A power supply is held in its network switch by two captive thumbscrews, and each needs a housing fixed for good to a 1 mm steel ear. The ear has a 5.5 mm hole, countersunk at the back to 6.5 mm over 0.5 mm depth, and its back must stay flush. The M3 screw is 12 mm long under a 7.4 mm head; its 2.4 mm neck carries a retaining washer, 4 mm across, whose front face is 7.3 mm below the head. Screwed home, the tip must reach 4 mm past the ear's back, and let go, it must be flush with that back, pushed there by a 3.9 mm spring that is 2.5 mm long when the screw is home and presses with under 3 N. A pull on the fastened module puts up to 135 N between head and ear; 40,000 housings are needed a year.

The screw's length sets the height: 12 - 4 - 1 = 7 mm from the ear's front to the head. I turn the housing from C260 brass and nickel-plate it. This brass is ductile enough to flare.

A 5.4 mm shank passes through the ear. While the housing is empty, a cone spreads the shank's 0.55 mm wall into the countersink, flush with the back.

Let go, the head stands 11 mm in front of the ear, so the washer's front face is at 11 - 7.3 = 3.7 mm. An inner lip starts there and stops it. The lip is 0.8 mm thick, with a 3.1 mm hole that lets the thread pass. Above it a pocket 4.3 mm wide and 2.5 mm deep holds the compressed spring.

The 135 N presses the 6.8 mm body against the ear, over about 12.6 mm²: 11 MPa. The flare carries none of it.

The part in FreeCAD (millimetres):

```python
"""Ferrule. Stands on the ear, z = 0. The blank has a straight shank."""

import FreeCAD as App
import Part
from FreeCAD import Vector

SHEET = 1
KNOB_CHAMFER = 0.3
FERRULE_D, FERRULE_L, FERRULE_SHANK, FERRULE_BORE = 6.8, 7, 5.4, 4.3
EAR_HOLE, FLARE = FERRULE_SHANK + 0.1, 0.5  # the shank is flared into a countersink behind the ear
POCKET_DEPTH, FERRULE_LIP, FERRULE_LIP_D = 2.5, 0.8, 3.1
blank = False

flare = FLARE + (EAR_HOLE - FERRULE_SHANK) / 2
bottom = Vector(0, 0, -SHEET)

ferrule = Part.makeCylinder(FERRULE_D / 2, FERRULE_L)
top_edges = [e for e in ferrule.Edges if e.CenterOfMass.z > FERRULE_L - 0.01]
ferrule = ferrule.makeChamfer(KNOB_CHAMFER, top_edges)
ferrule = ferrule.fuse(Part.makeCylinder(FERRULE_SHANK / 2, SHEET, bottom))
if not blank:
    ferrule = ferrule.fuse(
        Part.makeCone(FERRULE_SHANK / 2 + flare, FERRULE_SHANK / 2, flare, bottom)
    ).cut(
        Part.makeCone(FERRULE_BORE / 2 + 1.1 * flare, FERRULE_BORE / 2, 1.1 * flare, bottom)
    )
ferrule = ferrule.cut(Part.makeCylinder(FERRULE_BORE / 2, SHEET + FERRULE_L, bottom))

lip_base = Vector(0, 0, FERRULE_L - POCKET_DEPTH - FERRULE_LIP)
lip = Part.makeCylinder(FERRULE_BORE / 2, FERRULE_LIP, lip_base).cut(
    Part.makeCylinder(FERRULE_LIP_D / 2, FERRULE_LIP, lip_base)
)

result = ferrule.fuse(lip).removeSplitter()
Part.show(result)
```
